- Backs the glued seam between the two halves of a drone's fuselage, along the top of the nose, and lines the second half up with the first.
- Datum: x aft from the nose tip, z up from the ground, seam in the middle plane.
- Outer crown line (x, z in mm): 20, 299; 70, 329; 130, 357; 200, 382; 325, 417. The skins are ASA, 1.6 mm thick, and fall away to both sides of the seam.
- Room along x: from the nose fitting at 24 to the hatch flange at about 315. Up to 15 mm below the skin is free.
- It is glued into the port half first; the starboard half is then pushed over it.
- Load: handling and air pressure on the seam only.
- 60 a year.

The seam has only 1.6 mm edges to glue, so it needs a land behind it that already has the crown's curve. A straight strip would have to be bent in and would push the thin skins out of line. I cut the curve from 9 mm birch plywood by laser, which needs no tool.

Standing on edge in the middle plane, the batten gives each half 4.5 mm of glue width. It is 6 mm deep, measured upright.

The skins fall away from the seam, so a square edge touches them first at its corners. I take the curve at 4.5 mm beside the seam, 1.77 mm under the outer surface. That leaves 0.17 mm for epoxy at the corners. In the middle it is about 0.3 mm at the hatch end and 0.55 mm at the nose end, where the section is rounder, so the epoxy is thickened to fill it.

It runs from x = 36 to x = 308, clear of the nose fitting and about 7 mm short of the hatch flange.

CAD program (FreeCAD, mm):

```python
"""Seam batten A. Bonded half in the port shell, it aligns the starboard one and takes its glue.

Drawn lying flat: x runs aft from the nose tip, y is the height above the ground, and the thickness runs from z = 0 to 9, with the seam at z = 4.5.
"""

import math
import FreeCAD as App
import Part
from FreeCAD import Vector

FREE_BOND = 0.17
KEEL_PLY = 9
POD_WALL = 1.6
POD_ROWS = [  # x, bottom, top, half width, fullness of the section
    (0, 274, 274, 0, 2.0), (20, 251, 299, 23, 2.0), (70, 238, 329, 44, 2.1), (130, 227, 357, 63, 2.2),
    (200, 218, 382, 80, 2.3), (325, 204, 417, 103, 2.4), (450, 192, 442, 116, 2.5), (600, 184, 459, 122, 2.5),
    (780, 182, 466, 124, 2.5), (1050, 182, 467, 124, 2.5), (1200, 182, 456, 120, 2.5), (1350, 183, 429, 106, 2.4),
    (1430, 197, 411, 93, 2.3), (1500, 219, 393, 79, 2.2), (1580, 245, 372, 61, 2.1), (1700, 265, 343, 39, 2.0)]
POD_DRAFT = 1.5
BATTEN_DEPTH = 6  # strips behind the shells' seam
BATTENS = {"A": (1, 36, 308), "B": (-1, 36, 321), "C": (-1, 583, 781), "D": (1, 788, 1283), "E": (-1, 788, 1283), "F": (-1, 1312, 1587)}  # crown (1) or belly (-1), from x, to x


def tan(degrees):
    return math.tan(math.radians(degrees))


def between(a, b, share):
    return a + (b - a) * share


def bisect(values, value):
    """How many of the rising values lie at or below value."""
    return sum(1 for v in values if v <= value)


def spline(points):
    curve = Part.BSplineCurve()
    curve.interpolate(Points=points, Parameters=[float(k) for k in range(len(points))])
    return curve.toShape()


def pod_lines(inset):
    """Bottom, top, side and fullness as close tables over x, moved inward by inset. They are fair in the root of x, which rounds the nose."""
    roots = [math.sqrt(row[0]) for row in POD_ROWS]
    tables = []
    for column, inward in ((1, 1), (2, -1), (3, -1), (4, 0)):
        values = [row[column] for row in POD_ROWS]
        rates = [(b - a) / (t - s) for a, b, s, t in zip(values, values[1:], roots, roots[1:])]
        slopes = [rates[0], *(2 * p * q / (p + q) if p * q > 0 else 0 for p, q in zip(rates, rates[1:])), rates[-1]]
        fine = []
        for k, (start, end) in enumerate(zip(roots, roots[1:])):
            for i in range(60):
                t, h = i / 60, end - start
                value = (1 + 2 * t) * (1 - t) ** 2 * values[k] + t * (1 - t) ** 2 * h * slopes[k] + t * t * (3 - 2 * t) * values[k + 1] + t * t * (t - 1) * h * slopes[k + 1]
                fine.append(Vector((start + t * h) ** 2, value, 0))
        ways = [(b - a).normalize() for a, b in zip(fine[:1] + fine, fine[1:] + fine[-1:])]
        moved = [p + Vector(-way.y, way.x, 0) * (inward * inset) for p, way in zip(fine, ways)]
        tables.append(([p.x for p in moved], [p.y for p in moved]))
    return tables


def pod_row(x, inset=0):
    row = []
    for xs, values in pod_lines(inset):
        k = min(max(bisect(xs, x), 1), len(xs) - 1)
        row.append(between(values[k - 1], values[k], (x - xs[k - 1]) / (xs[k] - xs[k - 1])))
    return row


def pod_curve(x, row):
    """The starboard half of a section, from the belly's seam round to the crown's."""
    bottom, top, half, fullness = row
    middle, high, lean = (top + bottom) / 2, (top - bottom) / 2, tan(POD_DRAFT) * half
    turns = [k * math.pi / 400 for k in range(401)]
    out = [math.sin(t) ** (2 / fullness) if 0 < k < 400 else 0 for k, t in enumerate(turns)]
    fine = [Vector(x, half * r, middle - (high - lean * r) * math.copysign(abs(math.cos(t)) ** (2 / fullness), math.cos(t))) for t, r in zip(turns, out)]
    run = [0]
    for a, b in zip(fine, fine[1:]):
        run.append(run[-1] + (b - a).Length)
    points = [fine[0]]
    for k in range(1, 12):
        s = run[-1] * k / 12
        i = bisect(run, s) - 1
        points.append(between(fine[i], fine[i + 1], (s - run[i]) / (run[i + 1] - run[i])))
    points.append(fine[-1])
    ways = [Vector(0, way, tan(POD_DRAFT)).normalize() * (run[-1] / 12) for way in (1, -1)]

    # slopes at the points that keep the curvature continuous between the two given end slopes
    slopes = [ways[0], *(Vector(0, 0, 0) for _ in range(11)), ways[1]]
    for _ in range(40):
        for k in range(1, 12):
            slopes[k] = ((points[k + 1] - points[k - 1]) * 3 - slopes[k - 1] - slopes[k + 1]) * 0.25
    poles = [points[0]]
    for k in range(13):
        if k > 0:
            poles.append(points[k] - slopes[k] * (1 / 3))
        if k < 12:
            poles.append(points[k] + slopes[k] * (1 / 3))
    poles.append(points[-1])
    curve = Part.BSplineCurve()
    curve.buildFromPolesMultsKnots(poles, [4] + [2] * 11 + [4], [float(k) for k in range(13)], False, 3)
    return curve


def pod_z(x, y, up, inset=0):
    """The height of the pod's crown (1) or belly (-1) a little beside the seam."""
    curve, near, far = pod_curve(x, pod_row(x, inset)), 6.0 * (1 + up), 6.0
    for _ in range(24):
        middle = (near + far) / 2
        near, far = (middle, far) if curve.value(middle).y < y else (near, middle)
    return curve.value(near).z


letter = "A"

up, first, last = BATTENS[letter]
edge = [Vector(x, pod_z(x, KEEL_PLY / 2, up, POD_WALL + FREE_BOND), 0) for x in (between(math.sqrt(first), math.sqrt(last), k / 20) ** 2 for k in range(21))]
inner = [p - Vector(0, up * BATTEN_DEPTH, 0) for p in edge[::-1]]

outline = Part.Wire([
    spline(edge),
    Part.LineSegment(edge[-1], inner[0]).toShape(),
    spline(inner),
    Part.LineSegment(inner[-1], edge[0]).toShape(),
])

result = Part.Face(outline).extrude(Vector(0, 0, KEEL_PLY))
Part.show(result)
```
